A folding motorcycle footrest is held open or shut by a plate that slides along its steel spine, pushed by a rubber sleeve against the edges of the hinge bracket. The spine is a channel 20 mm wide and 31 mm high, with 4.5 mm outer radii along one side and square edges along the other; from its centreline, the bracket's two 4 mm cheeks bear on the plate from 16.5 to 20.5 mm up and from 15.5 to 19.5 mm down, and the sleeve's end is 39 mm wide, 25.5 mm down and 41 mm up to the shoe. Each swing drives the plate 4.3 mm along the spine over the cheeks' rounded corners, with the force rising from 185 to 370 N, in grit and salt, and 50,000 are made a year.

Narrow steel edges rub on this plate under load, so it is S355MC, not soft sheet, 2.5 mm thick and zinc plated.

The window follows the channel with 0.5 mm to spare on each side, 21 × 32 mm, and 0.17 mm where its 1.3 mm corners pass the channel's square edges. That leaves room for the zinc, and lets the plate tilt a few degrees on the rubber without gripping the spine. Any larger would cost bearing area: the lower cheek already has only 3.5 mm of its 4 mm on steel.

Outside, the plate is 39 mm wide and reaches 25.5 mm down, to cover the sleeve's end. It stops 35 mm up, 6 mm below the shoe. The rim is at least 7 mm wide, well over the sheet's thickness, so a compound die can cut window and outline in one stroke.

CAD program (CadQuery, mm):

```python
"""Detent plate."""

import cadquery as cq

clevis_gap = 32
sheet_t, core_r = 2.5, 2
side_play = 1  # above the core, which rests on the lower cheek
core_h = clevis_gap - side_play
core_w = 20  # depth of the channel
plate_w, plate_top, plate_bottom, plate_top_r, plate_bottom_r = 39, 35, 25.5, 6, 15
window_play, window_r = 0.5, 1.3  # the plate floats on the pad's end and may tilt without gripping the core


def outline(width, top, bottom, top_r, bottom_r):
    """A section of the peg: a rectangle from bottom to top, with two sizes of round corner."""
    return (
        cq.Sketch()
        .push([(0, (top + bottom) / 2)])
        .rect(width, top - bottom)
        .reset()
        .vertices(">Y")
        .fillet(top_r)
        .reset()
        .vertices("<Y")
        .fillet(bottom_r)
        .reset()
    )


def core_outline(grow):
    """The outside of the channel, grown all round; its web is toward -x of the sketch."""
    return (
        cq.Sketch()
        .rect(core_w + 2 * grow, core_h + 2 * grow)
        .vertices("<X")
        .fillet(core_r + sheet_t + grow)
        .reset()
    )


def make_end_plate():
    section = outline(plate_w, plate_top, -plate_bottom, plate_top_r, plate_bottom_r)
    return cq.Workplane("XY").placeSketch(section).extrude(sheet_t)


window = core_outline(window_play).vertices(">X").fillet(window_r).reset()

result = make_end_plate().cut(cq.Workplane("XY").placeSketch(window).extrude(sheet_t))
```
